- Lets infrared light from the charging dock through a floor robot's bumper to the receiver behind it, and hides that receiver from view.
- Bumper: 2 mm wall, outer radius 169.5 round an upright axis, glossy black.
- Opening, straight ahead: 36 wide, 16 high, corners 6, for the outer 1.2 mm of the wall; then 33 by 13, corners 4.5, through the rest.
- The outside must run flush with the bumper, as it slides along furniture.
- Receiver: a block 22 wide, 8 high and 5 deep with a flat face. It is bonded to the window and moves with the bumper.
- Knocks at 0.3 m/s, cleaning cloths.
- 50,000 a year.

The window has to take knocks and wiping, so it is polycarbonate, moulded in a near-black tint that passes infrared but hides the receiver.

The front follows the bumper's 169.5 mm radius, so no edge catches. The back is flat, because the receiver's face is flat and a curved bond would leave a wedge of air. That makes the pane 2.2 mm thick in the middle and about 1.4 mm toward the ends of its plug.

Round it runs a flange, 35.8 by 15.8 mm and 1.2 mm thick, which sits in the step of the opening with 0.1 mm to spare on each side. A knock therefore presses the pane against the bumper and not on the glue. The plug behind, 32.7 by 12.7 mm, passes the inner opening with 0.15 mm of play.

The sprue goes on the back, where its mark can't be seen, but at one end of the plug. The receiver takes the middle 22 mm and needs a flat, clear face there, which leaves 5.35 mm at each end.

The part in CadQuery (millimetres):

```python
"""Front window, in its place on the robot.

The origin lies on the bumper's axis, level with the robot's top; y points straight ahead and z down.
The bumper widens slightly toward the floor.
"""

import cadquery as cq

RADIUS = 170
SHOULDER_R = 169.3
BUMPER_Z = (30.4, 78)
FRONT_PANE = (90, 44, 36, 16)


def bumper_radius(z):
    return SHOULDER_R + (RADIUS - SHOULDER_R) * (z - BUMPER_Z[0]) / (BUMPER_Z[1] - BUMPER_Z[0])


def bumper_body(inset):
    z0, z1 = BUMPER_Z
    return (
        cq.Workplane("XZ")
        .polyline([(0, z0 + inset), (SHOULDER_R - inset, z0 + inset),
                   (bumper_radius(z1 + inset) - inset, z1 + inset), (0, z1 + inset)])
        .close()
        .revolve(360, (0, 0, 0), (0, 1, 0))
    )


PANE_BACK = RADIUS - 2.7
PANE_REBATE = (1.5, 1.2)


def front_rod(grow, reach=4):
    width, height = FRONT_PANE[2:]
    return (
        cq.Workplane("XY", origin=(0, PANE_BACK, FRONT_PANE[1]))
        .box(width + 2 * grow, reach, height + 2 * grow, centered=(True, False, True))
        .edges("|Y")
        .fillet(6 + grow)
    )


result = (
    front_rod(-0.1)
    .cut(bumper_body(PANE_REBATE[1]))
    .union(front_rod(-PANE_REBATE[0] - 0.15))
    .intersect(bumper_body(0))
)
```
